At the aft pole of an underwater vehicle's dry housing, a 120 mm port must be closed so that the umbilical can be unplugged without letting water in. The port is 30 mm deep, its mouth flared by 1.5 mm, in a flat face 204 mm across with eight M8 threads on a 168 mm circle. The closing part carries a bulkhead socket with an M30 x 1.5 stem 27 mm long and its own O-ring. It also carries the umbilical's neck: a foot 130 mm across with a 60 mm pilot 2.5 deep and four M10 screws on a 102 mm circle, reaching 14 mm in. Outside pressure is 3.0 MPa; the umbilical may pull sideways with 2 kN, 490 mm behind the neck's foot. Four a year, in sea water.

Pressure pushes this part onto its seat with 3.0 × π/4 × 120² = 34 kN, so the screws mainly resist the umbilical. Its 2 kN at 490 mm makes about 1 kN m, or roughly 3 kN on the hardest-loaded of eight M8 screws.

I turn it from 6061-T6 bar: a 200 mm flange, 10 mm thick, with a 20 mm spigot. The spigot has 0.05 mm radial clearance in the port. Its groove, 2.3 mm deep for a 3 mm O-ring, squeezes the ring by about 23%, and the ring seals on the bore, not on the face where a knock could open a gap.

The socket's thread goes right through 27 mm of metal. A 60 mm recess, 3 mm deep, centres the neck. The M10 threads are 17 mm deep and blind, so they are no leak path. The neck's screws therefore come out without touching either seal.

CAD program (FreeCAD, mm):

```python
"""Umbilical flange. It shuts the dome and carries the socket, so that the umbilical comes off with the housing sealed."""

import math
import FreeCAD as App
import Part
from FreeCAD import Vector

PITCH = {3: 0.5, 4: 0.7, 5: 0.8, 6: 1, 8: 1.25, 10: 1.5, 12: 1.75, 16: 2}  # ISO 261 coarse
CLEAR = {3: 3.4, 4: 4.5, 5: 5.5, 6: 6.6, 8: 9, 10: 11, 12: 13.5, 16: 17.5}  # ISO 273 medium
DOME_PORT_D = 120
FLANGE_D, FLANGE_T, FLANGE_SCREWS_R = 200, 10, 84
FLANGE_SPIGOT, FLANGE_RING_Z, NECK_PILOT_D, NECK_PILOT, SOCKET_THREAD = 20, -14, 60, 3, 30
NECK_BOLTS_R = 51


def circle_of(radius, count, start=0):
    turns = [math.radians(start + 360 * k / count) for k in range(count)]
    return [(radius * math.cos(t), radius * math.sin(t)) for t in turns]


def drilled(shape, points, z, diameter, depth):
    return shape.cut([Part.makeCylinder(diameter / 2, depth, Vector(x, y, z - depth)) for x, y in points])


def tapped(shape, points, z, size, depth):
    """A blind thread, its core hole three pitches deeper."""
    shape = drilled(shape, points, z, size, depth)
    return drilled(shape, points, z, round(size - PITCH[size], 1), depth + 3 * PITCH[size])


def groove(root, crest, z, width):
    return [(crest, z), (root, z), (root, z + width), (crest, z + width)]


FLANGE_SCREWS = circle_of(FLANGE_SCREWS_R, 8)
NECK_BOLTS = circle_of(NECK_BOLTS_R, 4, 45)

spigot, floor = DOME_PORT_D / 2 - 0.05, FLANGE_T - NECK_PILOT
rim, pilot, bore = FLANGE_D / 2, NECK_PILOT_D / 2, SOCKET_THREAD / 2
chamfer, rim_radius = 0.5, 3

# The (radius, z) section, from the top of the rim's rounding round to its foot
section = [
    (rim - rim_radius, FLANGE_T),
    (pilot + chamfer, FLANGE_T),
    (pilot, FLANGE_T - chamfer),
    (pilot, floor),
    (bore, floor),
    (bore, -FLANGE_SPIGOT),
    (spigot - 1, -FLANGE_SPIGOT),
    (spigot, -FLANGE_SPIGOT + 1),
    *groove(DOME_PORT_D / 2 - 2.3, spigot, FLANGE_RING_Z, 4.15),
    (spigot, 0),
    (rim - chamfer, 0),
    (rim, chamfer),
    (rim, FLANGE_T - rim_radius),
]
points = [Vector(r, 0, z) for r, z in section]
crown = Vector(rim - rim_radius + rim_radius * math.cos(math.pi / 4), 0,
               FLANGE_T - rim_radius + rim_radius * math.sin(math.pi / 4))
rounding = Part.Arc(points[-1], crown, points[0]).toShape()
profile = Part.Face(Part.Wire(Part.makePolygon(points).Edges + [rounding]))

flange = profile.revolve(Vector(0, 0, 0), Vector(0, 0, 1), 360)
flange = drilled(flange, FLANGE_SCREWS, FLANGE_T, CLEAR[8], FLANGE_T)
flange = tapped(flange, NECK_BOLTS, FLANGE_T, 10, 17)

result = flange
Part.show(result)
```
